This part is the pistol grip of a hand caulking gun and houses its drive. Places count from the rod's axis at the rear cap's back face: x rearward, z up, in mm.

- Joins for good to the rear cap: 1.4 mm sheet steel, flat out to radius 24.8.
- Guides the 7 mm rod at x 40, where it also backs a stop sleeve 8.5 across on each side.
- Keeps an 18.8 wide drive plate from spinning, from x 13 to 30. Plate and spring go in from above.
- Carries the trigger, 18.6 wide, on a rivet at x 27, z −35 (6 mm shoulder, 4.5 mm tail). It swings 64°, out to the front.
- Holds the release lever's head, 12 wide and 3 thick, by its rear face at x 51.4, z 27.6.
- Loads: 1,450 N rearward at the pivot; 600 N rearward from the lever, 1,000 N at worst.
- Damp sites, gloved hands.
- 300,000 a year.

One pressing can do all this: a U of 1.2 mm S355 strip, open at the top for the drive parts and at the front for the trigger. It is 22 mm wide outside and 19.6 inside, which leaves the drive plate 0.4 mm a side.

Two flanges turn outward against the rear cap and take two spot welds each, 17 mm from the centre plane, within the cap's flat.

The back leans 12° for the grip. Its corners grow from about 3 mm radius at the top to 9 mm at the tip, where the palm closes round it. The squarer top leaves a flat for the 15 mm neck of a tab, which a second press stage bends rearward. A 3.8 × 12.6 mm slot in the tab holds the lever.

The neck is the weak spot. I estimate a set under 0.1 mm at 600 N, but 0.4 to 0.6 mm at 1,000 N.

The rod's hole is 7.2 mm. The pivot holes are 6.4 and 4.8 mm, for shoulder and tail.

The model, in CadQuery:

```python
"""Handle."""

from math import acos, atan2, degrees, hypot, radians, tan
import cadquery as cq

AXIS_HEIGHT = 126
ROD_D = 7
GUIDE_HOLE = 7.2  # the rod slides in the frame
HANDLE_W = 22
HANDLE_T = 1.2
BACK_X, BACK_LEAN = 40, 12
BACK_CORNERS = [(55, 2), (-140, 9.5)]  # outside radius at each height along the back
HANDLE_TOP = 24.5
FLANGE_R, FLANGE_BEND, FLANGE_H = 26.5, 2, 24
FLANGE_ROOT = HANDLE_T + FLANGE_BEND
SPOT_D, SPOT_DEPTH, SPOT_Y, SPOT_Z = 5, 0.2, 17, 10.5  # the electrodes' marks are pressed with the flanges
HANG_HOLE, HANG_Z = 3, -102.5  # the frame hangs by it while it is coated
TAB_Z, TAB_ROOT, TAB_END, TAB_W, TAB_BEND = 27, 31, 56.5, 22, 1.5
NECK_W, NECK_END, NECK_FLARE, RELIEF_R = 15, 37, 3, 1  # the tab is bent at a neck within the flat of the back, clear above the side walls
TAB_SIDE = [(NECK_W / 2, TAB_ROOT), (NECK_W / 2, NECK_END), (TAB_W / 2, NECK_END + NECK_FLARE), (TAB_W / 2, TAB_END)]  # y, x
TAB_SLOT_W, TAB_SLOT_L = 3.8, 12.6
HANDLE_SIDE = [(FLANGE_ROOT, FLANGE_H, 0), (5.5, FLANGE_H, 10), (10.5, 25.2, 20), (TAB_ROOT, HANDLE_TOP, 2), (TAB_ROOT + 5, HANDLE_TOP + 5, 0), (70, HANDLE_TOP + 5, 0),
               (70, -AXIS_HEIGHT - 1, 0), (42, -117.5, 27), (16, -29.5, 1.5), (FLANGE_ROOT, -FLANGE_H - 0.5, 0)]  # x, z, radius
PIVOT_X, PIVOT_Z = 27, -35
PIVOT_HOLE = 6.4
TAIL_HOLE = 4.8
LEVER_X = 53.5
LEVER_T = 3
LEVER_HOLE = 7.25


def bite(thickness, hole):
    """The angle at which a plate of this thickness grips the rod with the edges of its hole."""
    return degrees(acos(ROD_D / hypot(hole, thickness)) - atan2(thickness, hole))


LEVER_LEAN = bite(LEVER_T, LEVER_HOLE)
BACK = cq.Location((BACK_X, 0, 0), (0, 1, 0), -BACK_LEAN)
FULCRUM_X = LEVER_X - (TAB_Z + HANDLE_T / 2) * tan(radians(LEVER_LEAN))  # on the lever's rear face
TAB_SLOT_X = FULCRUM_X + HANDLE_T / 2 * tan(radians(LEVER_LEAN)) - TAB_SLOT_W / 2


def outline(corners):
    """A face through corners (x, y, radius)."""
    face = cq.Sketch().polygon([c[:2] for c in corners + corners[:1]])
    for x, y, radius in corners:
        if radius:
            face = face.reset().vertices(cq.selectors.NearestToPointSelector((x, y, 0))).fillet(radius)
    return face.reset()


def channel(inset=0):
    """The handle's solid U, rounder toward the tip and turned outward at the top for the tab; inset by the sheet, it is the room inside."""
    sections = [
        cq.Sketch()
        .push([(-BACK_X, 0)])
        .rect(2 * BACK_X, HANDLE_W - 2 * inset)
        .reset()
        .vertices(">X")
        .fillet(radius - inset)
        .reset()
        .moved(cq.Location((-inset, 0, height)))
        for height, radius in BACK_CORNERS
    ]
    top = cq.Workplane("XY", origin=(0, 0, TAB_Z + inset)).rect(4 * BACK_X, 4 * HANDLE_W).extrude(BACK_X)
    body = cq.Workplane(cq.Plane(BACK)).placeSketch(*sections).loft(ruled=True).union(top)
    bend = body.faces("|Z").faces("<Z").val().innerWires()[0].Edges()
    return body.newObject(bend).fillet(TAB_BEND + inset)


def flange():
    """One of the two flanges that are spot welded to the rear cap."""
    wall = HANDLE_W / 2
    profile = outline([(0, FLANGE_R, 0), (0, wall - HANDLE_T, FLANGE_ROOT), (FLANGE_ROOT + 1, wall - HANDLE_T, 0),
                       (FLANGE_ROOT + 1, wall, 0), (HANDLE_T, wall, FLANGE_BEND), (HANDLE_T, FLANGE_R, 0)])
    spots = (
        cq.Workplane("YZ", origin=(HANDLE_T, 0, 0))
        .pushPoints([(SPOT_Y, SPOT_Z), (SPOT_Y, -SPOT_Z)])
        .circle(SPOT_D / 2)
        .extrude(-SPOT_DEPTH)
    )
    return (
        cq.Workplane("XY")
        .placeSketch(profile)
        .extrude(FLANGE_H, both=True)
        .intersect(cq.Workplane("YZ").circle(FLANGE_R).extrude(FLANGE_ROOT))
        .cut(spots)
    )


side = cq.Workplane("XZ").placeSketch(outline(HANDLE_SIDE)).extrude(HANDLE_W, both=True)
handle = channel().cut(channel(HANDLE_T)).intersect(side)

reliefs = (
    cq.Workplane("YZ", origin=(TAB_ROOT, 0, HANDLE_TOP + HANDLE_W / 2))
    .rarray(NECK_W + HANDLE_W, 1, 2, 1)
    .rect(HANDLE_W, HANDLE_W)
    .extrude(NECK_END - TAB_ROOT)
    .edges("|X")
    .fillet(RELIEF_R)
)
around_tab = (
    cq.Workplane("XY", origin=(0, 0, HANDLE_TOP + RELIEF_R))
    .rect(4 * BACK_X, 4 * HANDLE_W)
    .polyline([(x, y) for y, x in TAB_SIDE] + [(x, -y) for y, x in reversed(TAB_SIDE)])
    .close()
    .extrude(BACK_X)
)
tab_slot = (
    cq.Workplane("XY", origin=(TAB_SLOT_X, 0, HANDLE_TOP + RELIEF_R))
    .rect(TAB_SLOT_W, TAB_SLOT_L)
    .extrude(BACK_X)
    .edges("|Z")
    .fillet(0.6)
)
handle = handle.cut(reliefs).cut(around_tab).cut(tab_slot)

handle = handle.union(flange()).union(flange().rotate((0, 0, 0), (1, 0, 0), 180))

handle = handle.cut(cq.Workplane("YZ").circle(GUIDE_HOLE / 2).extrude(2 * BACK_X))
handle = handle.cut(cq.Workplane("YZ").center(0, HANG_Z).circle(HANG_HOLE / 2).extrude(2 * BACK_X))
for hole, reach in ((PIVOT_HOLE, HANDLE_W), (TAIL_HOLE, -HANDLE_W)):
    handle = handle.cut(cq.Workplane("XZ").center(PIVOT_X, PIVOT_Z).circle(hole / 2).extrude(reach))

result = handle
```
